End frame of a panel-washing robot; it joins two rails and carries wheels, brush bearing and drive. Positions: across from the middle, then height above the running plane.

- Rails: M8 at ±300, 52.
- Axle housings: 42 spigots at ±212.5, 62.5, four M5 on a 57 circle.
- Brush bearing: shaft 20 at 0, 155; M10 at ±45; adjustable 6 downward.
- Drive plate: M6 at ±58, 48 and ±100, 255. Cover bars: M5 at ±161, 243.
- Cables: M25 at 280, 98; M12 at ±250, 145 and -274, 98. Water pipe 16 at -210, 185.
- Guide wheels: M12 studs standing upright at ±255, 16 outward, shoulder at 26; 210 N each, 46 below the shoulder.
- Cover, sealed above and drained at its lower corners: 640 wide inside, sides to 120, sloping to a 120 wide top at 350; 162 deep inside; M4 at its sides, height 62, 22 and 141 outward.
- Wet; robot under 80 kg; 40 a year.

The guide wheels and the cover need faces square to the plate, so it becomes a shallow tray: one 4 mm sheet of 5052 with a floor and two side flanges folded outward. Aluminium keeps the mass down and, anodised, stands the wet.

The floor's underside is at 26, where the studs' shoulders seat. The studs stand 16 from the plate's face, close to the fold, where the floor is stiffest. Each guide load bends it with 210 N × 46 mm = 9.7 N m.

The side flanges reach 161.5 outward and take the cover's M4 screws in tapped holes. The sloping top edge stands 2 inside the cover, which leaves room for a foam seal. Just above each side flange the gap is 8, and the foam is built up to fill it. At each lower corner a gap of 4.5 by 4.5 stays open between floor and side flange, and drains the housing. The bearing's three openings are slots, 6 long between centres, for the adjustment.

Holes beside the bends are drilled after folding, as folding would distort them. The edges of the floor and the side flanges are brushed; the top edge, which the foam covers, stays as cut.

The part in CadQuery (millimetres):

```python
"""High plate."""

import math
import cadquery as cq

SIDES = (-1, 1)  # near, far
CLEAR = {3: 3.4, 4: 4.5, 5: 5.5, 6: 6.6, 8: 9, 10: 11, 12: 13}  # clearance holes, ISO 273
LEAD_HOLE = 12.5
POWER_HOLE = 25.5
EDGE_BREAK = 0.3  # on the cut edges of the floor and the side flanges, brushed
LANDING = (50, 50, 3)
LANDING_U = (-365, 2150)
ROBOT_U = 850
HOOD_HALF = 1380
SIDE_Y, SHOULDER_H, TOP_Y, TOP_H = 320, 120, 60, 350  # the cover's inside, a gable
RAIL_Y = 300
RAIL_H = 52
PLATE_T, FLOOR_H = 4, 26
HIGH_DEPTH = 166
COVER_WALL = 4
COVER_SCREW_H = 62
SEAL_GAP = 2
STAY_SCREW = 13
RIVET_Y = 170
BRUSH_H = 155
BRUSH_SET = 6  # bearings and motor go down this far in slots, to set the bristles' 5 of overlap as they wear
JOURNAL = 20
UNIT_BOLTS = 90
AXLE_Y = 212.5
RUNNER_D = 125
SLEEVE_SPIGOT = 42
SLEEVE_PCD = 57
STANDOFFS = ((-58, 48), (58, 48), (-100, 255), (100, 255))
GUIDE_D = 150
GUIDE_Y = 255
PIPE_Y = 210
PIPE_H = 185
GROMMET_HOLE = 22
HARNESS_GLAND = (280, 98)
SENSOR_GLAND = (250, 145)
HOME_GLAND = (274, 98)

SLANT = math.atan2(TOP_H - SHOULDER_H, SIDE_Y - TOP_Y)
AXLE_H = RUNNER_D / 2
WHEEL_U = [u - ROBOT_U for u in LANDING_U]
GUIDE_U = [u + e * (LANDING[0] + GUIDE_D) / 2 for u, e in zip(WHEEL_U, SIDES)]


def flange(edge, outward, length, t, height):
    """A flange folded up from a sheet: its outer face lies at edge, the middle of its length."""
    normal = cq.Vector(*outward).cross(cq.Vector(0, 0, 1))
    return (
        cq.Workplane(cq.Plane(origin=edge, xDir=outward, normal=normal))
        .moveTo(-3 * t, 0)
        .lineTo(-2 * t, 0)
        .tangentArcPoint((0, 2 * t), relative=False)
        .lineTo(0, height)
        .lineTo(-t, height)
        .lineTo(-t, 2 * t)
        .tangentArcPoint((-2 * t, t), relative=False)
        .lineTo(-3 * t, t)
        .close()
        .extrude(length / 2, both=True)
        .edges("%CIRCLE or |Z or >Z")
        .filter(lambda e: e.Length() > t + 0.01)
        .chamfer(EDGE_BREAK)
    )


def gable(out, low, side=SIDE_Y):
    """The gable section, grown by out, from the height low on one side to the same on the other."""
    y, rise = side + out, math.tan(SLANT)
    top = TOP_Y + out * math.tan(SLANT / 2)
    half = [(y, low), (y, TOP_H + out - (y - top) * rise), (top, TOP_H + out)]
    return half + [(-a, b) for a, b in reversed(half)]


def cover_screws(depth):
    return 22, depth - 25


def stay_holes():
    x = RIVET_Y - STAY_SCREW * math.sin(SLANT)
    y = TOP_H - (RIVET_Y - TOP_Y) * math.tan(SLANT) - STAY_SCREW * math.cos(SLANT)
    return [(s * x, y) for s in SIDES]


def sleeve_holes():
    a = SLEEVE_PCD * math.cos(math.radians(45)) / 2
    return [(x + i * a, AXLE_H + j * a) for x in (-AXLE_Y, AXLE_Y) for i in SIDES for j in SIDES]


t, reach = PLATE_T, HIGH_DEPTH - COVER_WALL - 0.5

# The end plate, outer face on z = 0
plate = (
    cq.Workplane("XY")
    .polyline(gable(-SEAL_GAP, FLOOR_H + 2 * t, SIDE_Y - 2 * t + SEAL_GAP))
    .close()
    .extrude(-t)
)
for d, points in (
    (CLEAR[8], [(-RAIL_Y, RAIL_H), (RAIL_Y, RAIL_H)]),
    (SLEEVE_SPIGOT, [(-AXLE_Y, AXLE_H), (AXLE_Y, AXLE_H)]),
    (CLEAR[5], sleeve_holes()),
    (CLEAR[6], STANDOFFS),
    (CLEAR[5], stay_holes()),
    (POWER_HOLE, [HARNESS_GLAND]),
    # For the end's two edge sensors and its home switch
    (LEAD_HOLE, [(-SENSOR_GLAND[0], SENSOR_GLAND[1]), SENSOR_GLAND, (-HOME_GLAND[0], HOME_GLAND[1])]),
    (GROMMET_HOLE, [(-PIPE_Y, PIPE_H)]),
):
    plate = plate.pushPoints(points).hole(d)

# For a flange unit's journal and bolts
slot_y = BRUSH_H - BRUSH_SET / 2
for d, points in (
    (JOURNAL + 6, [(0, slot_y)]),
    (CLEAR[10], [(-UNIT_BOLTS / 2, slot_y), (UNIT_BOLTS / 2, slot_y)]),
):
    plate = plate.pushPoints(points).slot2D(BRUSH_SET + d, d, 90).cutBlind(-t)

# Floor and side flanges
plate = plate.union(flange((0, FLOOR_H, -t), (0, -1, 0), 2 * (SIDE_Y - 2 * t) - 1, t, reach + t))
low, high = FLOOR_H + 2 * t + 0.5, SHOULDER_H - 4
for s in SIDES:
    plate = plate.union(flange((s * SIDE_Y, (low + high) / 2, -t), (s, 0, 0), high - low, t, reach + t))

cover_holes = (
    cq.Workplane("YZ")
    .pushPoints([(COVER_SCREW_H, z) for z in cover_screws(HIGH_DEPTH)])
    .circle(4 / 2)
    .extrude(SIDE_Y + t, both=True)
)
guide_holes = (
    cq.Workplane("XZ", origin=(0, FLOOR_H, 0))
    .pushPoints([(s * GUIDE_Y, GUIDE_U[1] - HOOD_HALF - PLATE_T) for s in SIDES])
    .circle(CLEAR[12] / 2)
    .extrude(-PLATE_T)
)

result = plate.cut(cover_holes).cut(guide_holes)
```
